Visible top of a toy robot's boot, closing the boot round the leg.

Datum: floor level under the leg; x outward from the boot's middle, y forward.
- Leg: 8 x 10 mm strut, centred at x -5.9, y 0, rising through the top.
- Coloured band under the upper: 46 x 76 mm at 8 mm height, 40 x 64 mm at 20 mm. Its upper edge dips to about 13.5 mm at mid-length and rises to at most 24 mm at heel and toe. The upper must overlap it with no visible gap.
- Sole: two posts end at 25 mm height, at (0, -12) and (-1, 12.5), each with a 2.3 mm screw reaching 6.2 mm above it.
- The body's roof is at 69 mm. The boot rises 3 mm and tips 8 degrees, and 12 mm must stay free above it. The body's underside slants up toward the outside.
- Knocks and drops; no sharp edges.
- 200,000 a year.

A thin shell that takes knocks and is seen from all sides suits moulded ABS, coloured through so that scratches hardly show.

The shell follows the band's surface with 0.04 mm of play and is 1.2 mm thick. Its lower edge is an arc that runs about 7 mm below the band's own edge, so the lap hides the joint all round.

The top is cut at 51.2 mm by the leg and never passes 52.6 mm, which leaves 16 mm under the roof for the step. It slants by 23 degrees like the body above it, and falls away to the rear. At the top, the leg's opening is about 0.3 mm larger than the strut.

Two bosses hang from the roof of the shell and land on the sole's posts at 25 mm. Their pilots take the screws from below, so none shows. Two stepped straps round the heel and a raised ring on each side give the boot its look. The rings stand 1.4 mm proud and would catch in a mould that only opens upward, so the mould needs a slide on each side to form them.

Left square, the upper and lower rims, the rings and the front ends of the straps would miss the need for no sharp edges. The program rounds them by 0.3 mm, or by 0.2 or 0.1 mm where there is less room: the rings stand only 0.4 mm above the lower strap. The shell and the lower strap are rounded before they are joined, so that no radius has to run through the 1 mm step at the strap's end. The upper strap ends 0.5 mm further back, where the lower strap and the ring cover its end. The rings' middles are sunk 0.1 mm into the shell, so the straps leave no step in them; the wall there is 1.1 mm. The straps' upper edges are bevelled to about 135 degrees or more, and need no radius. If an edge can't be rounded, the program stops.

CAD program (build123d, mm):

```python
"""Right boot upper."""

import math
from functools import cache
from build123d import *

PIN_DRAFT = 0.6  # on ribs, bosses and bores
FAR = 46  # a height past the shell's wall over both bosses
PILOT_D = 1.8
PILOT_L = 15
BOSS_D = 4.6
STRUT_X = 22.9
STRUT_W = 10
STRUT_T = 8
BOOT_X = 28.8
BOOT_ROWS = ((1.8, -23.3, 23.3, -42.5, 35), (8, -23, 23, -41.6, 34.3), (14, -22.4, 21.8, -39.6, 32), (20, -20.8, 19.6, -36.2, 27.8), (26, -18.6, 17, -31.2, 22.6),
             (32, -16.3, 14, -24.2, 17.8), (38, -14.3, 10.4, -16, 13.8), (44, -12.7, 5.6, -9.6, 10.6), (50, -11.5, 0.7, -7, 7.8), (55, -10.6, -1.4, -6.4, 6.8))  # height, inner, outer, heel, toe
BOOT_FULL, BOOT_WIDEST = 2.25, -4
UPPER_T, UPPER_STEP, UPPER_TOP, UPPER_FLAT, UPPER_SLANT = 1.2, 0.5, 51.2, 52.6, 23
UPPER_EDGE = ((-48, 17), (-8, 6.6), (40, 25))  # the arc of its lower edge: y, z
STRAPS, STRAP_ANGLE = (22.4, 15.8), 13  # height of each step at the ring; they rise toward the heel
RING_AT, RING_D = (-12, 18.8), 11.5
BOOT_POST = 25
BOOT_SCREWS = [(0, -12), (-1, 12.5)]
EDGE_RADII = (0.3, 0.2, 0.1)  # on exposed edges: the first that has room
RIM_TRIM = 0.02  # the shell is rounded so far under its lower rim, and the lower strap twice as far, so that no faces coincide when the rim is cut


def slope(degrees):
    return math.tan(math.radians(degrees))


def post(at, d, z0, z1, draft=0):
    """A round pin, d across at z0, that leans in by its draft toward z1."""
    plane, long = Plane((*at, z0), z_dir=(0, 0, z1 - z0)), abs(z1 - z0)
    return Solid.make_cone(d / 2, d / 2 - long * slope(draft), long, plane) if draft else Solid.make_cylinder(d / 2, long, plane)


def pad(at, w, h, z0, z1, draft=0, r=0, angle=0):
    """A block with corners of radius r, w x h at z0, that leans in by its draft toward z1."""
    with BuildPart() as block:
        for z, lean in ((z0, 0), (z1, abs(z1 - z0) * slope(draft))):
            with BuildSketch(Plane.XY.offset(z)), Locations(at):
                if r >= min(w, h) / 2:
                    SlotOverall(w - 2 * lean, h - 2 * lean, rotation=angle)
                elif r:
                    RectangleRounded(w - 2 * lean, h - 2 * lean, r - lean, rotation=angle)
                else:
                    Rectangle(w - 2 * lean, h - 2 * lean, rotation=angle)
        loft(ruled=True)
    return block.part


def common(first, *others):
    with BuildPart() as shared:
        add(first)
        for other in others:
            add(other, mode=Mode.INTERSECT)
    return shared.part


def less(first, *others):
    with BuildPart() as rest:
        add(first)
        for other in others:
            add(other, mode=Mode.SUBTRACT)
    return rest.part


def boss(at, z0, z1):
    """A screw boss that stands from z0 to the wall, cored to z1 or as far as a pin reaches."""
    return less(post(at, BOSS_D, z0, FAR, -PIN_DRAFT), post(at, PILOT_D, z0, min(z1, z0 + PILOT_L), PIN_DRAFT))


STRUT_AT = (STRUT_X - BOOT_X, 0)


def boot_section(z, inner, outer, heel, toe):
    power = lambda v: math.copysign(abs(v) ** (2 / BOOT_FULL), v)
    widest = BOOT_WIDEST * (toe - heel) / (BOOT_ROWS[0][4] - BOOT_ROWS[0][3])
    turns = [math.pi * (k + 0.5) / 8 + math.pi / 2 for k in range(16)]
    points = [((inner + outer) / 2 + (outer - inner) / 2 * power(math.cos(t)), widest + (toe - widest if math.sin(t) > 0 else widest - heel) * power(math.sin(t)), z) for t in turns]
    return Wire([Edge.make_spline(points, periodic=True, parameters=list(range(17)))])


@cache
def boot(grow):
    """The last on which band and upper are shaped, grown square to its surface."""
    sections = []
    for k, (z, *sides) in enumerate(BOOT_ROWS):
        a, b = BOOT_ROWS[max(k - 1, 0)], BOOT_ROWS[min(k + 1, len(BOOT_ROWS) - 1)]
        sections.append(boot_section(z, *(v + (-1) ** i * grow * math.hypot(1, (b[i] - a[i]) / (b[0] - a[0])) for i, v in enumerate(sides, 1))))
    return Solid.make_loft(sections)


def across_boot(points):
    """A prism right through the boot, from an outline in y and z."""
    return Solid.extrude(Face(Wire.make_polygon([(-80, y, z) for y, z in points])), (160, 0, 0))


def above_boot(wall=0):
    """What lies over the upper's top, which slants like the body above it, and falls to the rear."""
    top, beyond = Pos(*STRUT_AT, UPPER_TOP - wall), pad((0, 0), 40, 50, 0, 20)
    return [top * Rot(0, -UPPER_SLANT, 0) * beyond, top * Pos(0, -STRUT_W / 2) * Rot(UPPER_SLANT, 0, 0) * beyond, Pos(0, 0, UPPER_FLAT - wall) * beyond]


def under_upper(lift=0):
    """What lies under the upper's lower edge, which rises to heel and toe."""
    heel, middle, toe = ((y, z + lift) for y, z in UPPER_EDGE)
    with BuildPart() as under:
        with BuildSketch(Plane.YZ):
            with BuildLine():
                ThreePointArc(heel, middle, toe)
                Polyline(heel, (-80, heel[1]), (-80, 0), (80, 0), (80, toe[1]), toe)
            make_face()
        extrude(amount=80, both=True)
    return under.part


def ankle_prism(d, side):
    return Solid.make_cylinder(d / 2, 70, Plane((side * 8, *RING_AT), z_dir=(side, 0, 0)))


def strap(grow, high):
    """A band that steps out round the heel, with a bevelled upper edge. The thicker it is, the further ahead it ends."""
    front = RING_AT[0] + grow
    edge = boot(grow).intersect(Plane(Pos(0, RING_AT[0], high) * Rot(-STRAP_ANGLE, 0, 0))).faces()[0]
    bevel = [scale(edge, 1 - 0.06 * up, about=edge.center(), mode=Mode.PRIVATE).face().outer_wire().translate((0, 0, up)) for up in (-24, 2)]
    return common(boot(grow), Solid.make_loft(bevel, ruled=True), across_boot([(-50, 0), (-50, 40), (front - 5, 40), (front, 0)]))


@cache
def boot_upper_skin():
    with BuildPart() as skin:
        add(rounded(less(boot(UPPER_T), under_upper(-RIM_TRIM)), lambda p: p.Z < UPPER_EDGE[2][1]).solids())  # lower rim
        add(strap(UPPER_T + UPPER_STEP, STRAPS[0]))
        lower = less(strap(UPPER_T + 2 * UPPER_STEP, STRAPS[1]), under_upper(-2 * RIM_TRIM))
        add(rounded(lower, lambda p: p.Z < STRAPS[1]).solids())  # its rim and front ends
        for side in (-1, 1):
            add(common(boot(UPPER_T + 2.8 * UPPER_STEP), ankle_prism(RING_D, side)))
            add(less(ankle_prism(RING_D - 4, side), boot(UPPER_T - 0.1)), mode=Mode.SUBTRACT)  # takes the straps' ends away too
        add(above_boot(), mode=Mode.SUBTRACT)
    return skin.part


@cache
def boot_upper_room():
    with BuildPart() as room:
        add(less(boot(0.04), *above_boot(UPPER_T + 0.4)))
        add([boss(at, BOOT_POST, BOOT_POST + 11.5) for at in BOOT_SCREWS], mode=Mode.SUBTRACT)
        add(pad(STRUT_AT, STRUT_T + 0.5, STRUT_W + 0.5, UPPER_TOP - 10, UPPER_TOP + 6, PIN_DRAFT))
        add(under_upper())
    return room.part


def outside(p, grow):
    return not boot(grow).is_inside(p)


def rounded(part, exposed):
    """Rounds the edges whose middles are exposed, or stops the program."""
    edges = [edge for edge in part.edges() if exposed(edge @ 0.5)]
    for r in EDGE_RADII:
        try:
            smooth = part.fillet(r, edges)
        except Exception:
            continue
        if abs(smooth.volume / part.volume - 1) < 0.02:
            return smooth
    raise ValueError("an exposed edge can't be rounded")


skin = boot_upper_skin()
room = boot_upper_room()

with BuildPart() as moulding:
    add(skin)
    add(room, mode=Mode.SUBTRACT)

result = moulding.part
for exposed in (
    lambda p: outside(p, UPPER_T + 2.6 * UPPER_STEP),  # rings

    lambda p: outside(p, UPPER_T - 0.1) and p.Z > 45,  # upper rim
):
    result = rounded(result, exposed)
```
